The fixed pivot of a tracker's shade linkage stands in front of the body on a flat arm, and this piece joins that arm to the body, outdoors, 300 a year. The body offers an upright pad 52 mm wide and 20 mm high with two M5 threads 30 mm apart on its middle line; the arm is 20 mm high, lies square to the pad with its inner face 19.9 mm to the right of the pad's centre, and has two 4.5 mm holes, one 6 mm above and one 6 mm below the middle, 5 mm out from the pad. If the linkage catches, the pivot, 110 mm out from the pad, sees up to 120 N up or down or 170 N toward or away from it.

A block of 6061 bar, 20 by 10 mm and 45.9 mm long, does this. It runs from the pad's left edge to the plane of the arm, and its sawn end is the face that the arm bolts to. It stays bare, as 6061 stands up to the weather.

Two 5.5 mm holes take the M5 screws into the pad. 120 N at 110 mm is 13.2 N m. Prying over the pad's 10 mm half height, that pulls 660 N on each screw, which an M5 holds easily.

The arm's two M4 threads go into the end face, in the middle of the 10 mm thickness. They are 12 mm apart, so the 12.6 N m at that joint puts 1.05 kN across each screw, about 135 MPa on its core. This is the hardest-worked joint here. The threads are 11.2 mm deep and pass either side of the nearer M5 hole.

CAD program (CadQuery, mm):

```python
"""Bracket plate. Lies on the body's pad, with z away from it."""

import cadquery as cq

PITCH = {2: 0.4, 2.5: 0.45, 3: 0.5, 4: 0.7, 5: 0.8, 6: 1, 10: 1.5}
CLEAR = {2: 2.4, 2.5: 2.9, 3: 3.4, 4: 4.5, 5: 5.5, 6: 6.6, 8: 9, 10: 11}
PAD_W = 52
PAD_H = 20
PAD_HOLE_PITCH = 30
BAR = 15
BUSH_FLANGE_T = 1
END_PLAY = 0.2
LOWER_T = 10
SLEEVE_L = LOWER_T + 2 * (BUSH_FLANGE_T + END_PLAY)
BRACKET_T, BRACKET_PITCH = 10, 12
BRACKET_X = BAR / 2 + SLEEVE_L


def tapped(body, points, d, depth):
    """A blind thread, drilled one and a half pitches deeper."""
    return (
        body.pushPoints(points)
        .hole(d, depth)
        .pushPoints(points)
        .hole(d - PITCH[d], depth + 1.5 * PITCH[d] + 0.05)
    )


def pair_of(pitch, y=0):
    return [(side * pitch / 2, y) for side in (-1, 1)]


plate = (
    cq.Workplane("XY", origin=(-PAD_W / 2, 0, 0))
    .box(BRACKET_X + PAD_W / 2, PAD_H, BRACKET_T, centered=(False, True, False))
    .copyWorkplane(cq.Workplane("XY", origin=(0, 0, BRACKET_T)))
    .pushPoints(pair_of(PAD_HOLE_PITCH))
    .hole(CLEAR[5])
)
end = cq.Workplane("YZ", origin=(BRACKET_X, 0, BRACKET_T / 2))
plate = tapped(plate.copyWorkplane(end), pair_of(BRACKET_PITCH), 4, 11.2)

result = plate
```
